A ball nut inside a column must lift a carriage that runs in front of it. A fixed cover strip hangs between them, so the connection has to pass round it.

Datum: the screw's axis and the seat of the nut's flange.
- Nut: 40 mm body pointing down, six M6 screws on a 51 mm circle: one straight out to each side, and one 45° before and behind each of these. It must be free to shift 0.3 mm before tightening.
- The carriage's back is 80 mm in front. Its M6 screws are 45 mm to each side, 10 and 30 mm below the seat.
- The strip is 70 mm wide and lies 46 to 58 mm in front.
- The column's gap is 110 mm wide. A motor comes as near as 28 mm behind the axis.
- At the top, two 16 mm buffers strike it from above, 40 mm in front and 45 mm to each side.
- Peak thrust 4.1 kN, up or down.
- 120 a year.

A fork answers the strip: a body round the nut and two prongs past it. The prongs stand 76 mm apart, 3 mm clear of the strip on each side. Over them the yoke is 104 mm wide, again 3 mm clear in the column. Behind the axis it ends at 27 mm, 1 mm short of the motor at its nearest.

That leaves 14 mm for each prong, so the strength comes from height: 40 mm. Half the thrust, 2.05 kN, acts 80 mm from the carriage. With the screw holes taken off, the prong's end sees 164 N m / 3,360 mm³ = 49 MPa, which 6061-T6 carries easily.

It is milled from a block. The bore is 41 mm, so the nut can find its line. The carriage's threads go 19 mm deep, three diameters, because aluminium strips sooner than the screw breaks. Radii of 9 mm relieve the fork's inner corners and suit a stout cutter.

The model, in CadQuery:

```python
"""Nut yoke."""

import math
import cadquery as cq

PITCH = {3: 0.5, 4: 0.7, 5: 0.8, 6: 1, 8: 1.25, 10: 1.5, 12: 1.75, 16: 2}
GUIDE = {25: dict(w=23, h=22, m=6, hole=7, cbore=11, seat=13, bw=48, bl=84, bh=40, gap=5.5, along=35, across=35, deep=8),
         20: dict(w=20, h=17.5, m=5, hole=6, cbore=9.5, seat=9, bw=44, bl=77.5, bh=30, gap=4.6, along=36, across=32, deep=6)}
PAD_H = 10
NUT_D = 40
NUT_PCD = 51
HOUSING_W = 54
NUT_PLAY = 1
DRIVE_FRONT = 30
COLUMN_FRONT = -150
Z_SCREW_X = COLUMN_FRONT + DRIVE_FRONT
YOKE_T = 40
YOKE_W = 104
YOKE_GAP = 76
CARRIAGE_BACK = COLUMN_FRONT - PAD_H - GUIDE[25]["bh"]


def tapped(points, m, depth):
    """Blind tapped holes: the core drill goes three pitches past the thread."""
    core, drilled = m - PITCH[m], depth + 3 * PITCH[m]
    tip = core / 2 / math.tan(math.radians(59))
    drill = (
        cq.Workplane("XZ")
        .polyline([(0, 0), (m / 2, 0), (m / 2, -depth), (core / 2, -depth), (core / 2, -drilled), (0, -drilled - tip)])
        .close()
        .revolve(360, (0, 0), (0, 1))
        .val()
    )
    return points.eachpoint(lambda loc: drill.moved(loc), useLocalCoordinates=True)


def mirrored(half):
    """A closed outline from its half, mirrored about v = 0."""
    return [*half, *((u, -v) for u, v in reversed(half))]


NUT_HOLES = [
    (NUT_PCD / 2 * math.cos(math.radians(angle)), NUT_PCD / 2 * math.sin(math.radians(angle)))
    for angle in (45, 90, 135, 225, 270, 315)
]

front, web = CARRIAGE_BACK - Z_SCREW_X, -HOUSING_W / 2 - 5
yoke = (
    cq.Workplane("XY", origin=(0, 0, -YOKE_T))
    .polyline(mirrored([(HOUSING_W / 2, YOKE_W / 2), (front, YOKE_W / 2), (front, YOKE_GAP / 2), (web, YOKE_GAP / 2)]))
    .close()
    .extrude(YOKE_T)
    .edges("|Z and (not <X)")
    .fillet(9)
)

nut_bore = cq.Workplane("XY").circle((NUT_D + NUT_PLAY) / 2).extrude(-YOKE_T)
nut_screws = cq.Workplane("XY").pushPoints(NUT_HOLES)
yoke_screws = cq.Workplane("ZY", origin=(front, 0, -YOKE_T / 2)).rarray(20, (YOKE_W + YOKE_GAP) / 2, 2, 2)

result = (
    yoke.cut(nut_bore)
    .cut(tapped(nut_screws, 6, 16))
    .cut(tapped(yoke_screws, 6, 19))
)
```
